At the left end of a printer's moving bridge a toothed belt turns back round an idler. Design its holder.

Datum: the idler's vertical axis at the belt's mid-plane. The idler is a bought unit 18 mm across its flanges; its sleeve is 17 mm high, half above and half below the datum, with a 5 mm bore. Both belt runs, 9 mm wide, leave inboard.

The bridge end offers a flat vertical face 23 mm inboard of the datum. It is 28 mm wide and reaches from 55 mm below the belt to 18 mm above. A 19 mm hole through it, centred on the belt's mid-plane, lets both runs pass. Two 4.5 mm holes go through it, 8 mm either side of the centre line and 12.5 mm below the belt; screws can come from the far side. The machine's side wall is 44 mm outboard.

Each belt run may pull with 80 N. The bridge travels at 300 mm/s, so keep it light. Quantity: 150 a year.

Two belt runs pull the axle inboard with 160 N. A fork that holds the axle at both ends keeps it upright, where a single plate would let it lean and the belt would climb a flange.

I mill it from 6061 bar as a block 45 x 28 x 32 mm, with one window cut from the side. The window is 17 mm high, the height of the idler's sleeve, and open toward the bridge for the belt. Its closed end leaves 5 mm beyond the flanges.

The jaws are 8 mm thick below and 7 mm above. An M5 screw enters from below through a clear hole and threads into the upper jaw, so it clamps the sleeve and needs no nut.

Both jaws end on the bridge's flat face. Belt tension therefore presses the fork against the bridge, and two M4 screws in the end of the lower jaw only keep it in place. They have 11.5 mm deep holes. The block ends 22 mm outboard, half-way to the wall.

The model, in FreeCAD:

```python
"""Idler fork."""

import FreeCAD as App
import Part
from FreeCAD import Vector

CLEAR = {3: 3.4, 4: 4.5, 5: 5.5, 6: 6.6}
IDLER_MID = 8.5
X_BELT_Z = 653.5
X_BELT_X = 281
END_LEG_WIDE = 28
END_LEG_X = 258
X_PLATE_Z = 637
X_PLATE_THICK = 8
X_PLATE_SCREW_AT = 8
FORK_END, FORK_TOP = 303, 669
RIGHT = Vector(1, 0, 0)
UP = Vector(0, 0, 1)
DOWN = Vector(0, 0, -1)
SIDES = (-1, 1)


def drill(part, d, deep, way, *points):
    return part.cut([Part.makeCylinder(d / 2, deep, Vector(*p), way) for p in points])


def make_idler_fork():
    """Carries the X idler on the left bridge end; outboard is +x. The origin is the idler's axis, at the underside."""
    inner, outer, high = END_LEG_X - X_BELT_X, FORK_END - X_BELT_X, FORK_TOP - X_PLATE_Z
    part = Part.makeBox(outer - inner, END_LEG_WIDE, high, Vector(inner, -END_LEG_WIDE / 2, 0))

    slot = Part.makeBox(
        14 - inner,
        END_LEG_WIDE,
        2 * IDLER_MID,
        Vector(inner, -END_LEG_WIDE / 2, X_BELT_Z - X_PLATE_Z - IDLER_MID),
    )
    corners = [
        e for e in slot.Edges
        if abs(e.CenterOfMass.x - 14) < 0.001 and abs(e.BoundBox.YLength - END_LEG_WIDE) < 0.001
        and e.BoundBox.ZLength < 0.001
    ]
    part = part.cut(slot.makeFillet(4, corners))

    part = drill(part, CLEAR[5], X_PLATE_THICK, UP, (0, 0, 0))
    part = drill(part, 5, X_PLATE_THICK, DOWN, (0, 0, high))
    part = drill(part, 4, 11.5, RIGHT, *[(inner, i * X_PLATE_SCREW_AT, X_PLATE_THICK / 2) for i in SIDES])
    return part.removeSplitter()


result = make_idler_fork()
Part.show(result)
```
